If control fails, a robot's elbow is stopped by a polyurethane ring that runs against the side of the upper arm. The ring needs a core that carries the blow into a cast aluminium housing.

Datum: the housing's machined boss, z outward; mm.

- Ring: 44 outside, 22 bore, 25 long, lying on the boss. It must not creep off.
- Boss: 38 across, with a 22 bore 24 deep and an M8 thread below it.
- The arm meets the ring between about z 10 and z 25.
- The drive's peak pushes with 3.2 kN, from either side. A run-in at speed pushes harder.
- The ring is a wearing part, and technicians replace it.
- Coolant splashes. 200 a year.

A screw alone would bend here, so the bush takes the side load and the M8 only holds it down. The same 22 mm diameter runs from the ring down into the boss, 24 mm deep, nearly as far as it stands out. The aluminium bore then shares the load over its length.

The force acts about 17.5 mm above the boss, so the bush sees 3.2 kN x 17.5 mm = 56 Nm there. With its 8.5 mm hole the section modulus is about 1,020 mm³, which gives 55 MPa. C45 bears several times that, and the reserve is for a run-in at speed.

A head of 26 mm, 2.5 mm thick, overlaps the ring's bore by 2 mm all round and keeps it on. With the screw out, bush and ring come off together. It is a simple turned piece from bar, drilled through and blackened. Blackening holds off rust only while it is oiled, and coolant washes the oil away. The spigot is therefore greased at each fitting, so that it doesn't corrode fast in the aluminium; the M8 thread is kept free of grease.

The model, in FreeCAD:

```python
"""Stop bush."""

import FreeCAD as App
import Part
from FreeCAD import Vector

FIT = 0.03  # comes off the pilots and spigots that enter turned or bored seats
LEAD = 0.5  # lead-in chamfer
BUFFER_3 = (44, 25)
BUSH = (22, 24)
BUSH_HEAD = (26, 2.5)

BUSH_TOP = BUFFER_3[1] + BUSH_HEAD[1]

body_r = (BUSH[0] - FIT) / 2
head_r = BUSH_HEAD[0] / 2
bore_r = 8.5 / 2

# The section as (r, z) points
STOP_BUSH = [
    (bore_r + LEAD, -BUSH[1]),
    (body_r - LEAD, -BUSH[1]),
    (body_r, -BUSH[1] + LEAD),
    (body_r, BUFFER_3[1]),
    (head_r - LEAD, BUFFER_3[1]),
    (head_r, BUFFER_3[1] + LEAD),
    (head_r, BUSH_TOP - LEAD),
    (head_r - LEAD, BUSH_TOP),
    (bore_r + LEAD, BUSH_TOP),
    (bore_r, BUSH_TOP - LEAD),
    (bore_r, -BUSH[1] + LEAD),
]

points = [Vector(r, 0, z) for r, z in STOP_BUSH]
section = Part.Face(Part.makePolygon(points + [points[0]]))

result = section.revolve(Vector(0, 0, 0), Vector(0, 0, 1), 360)
Part.show(result)
```
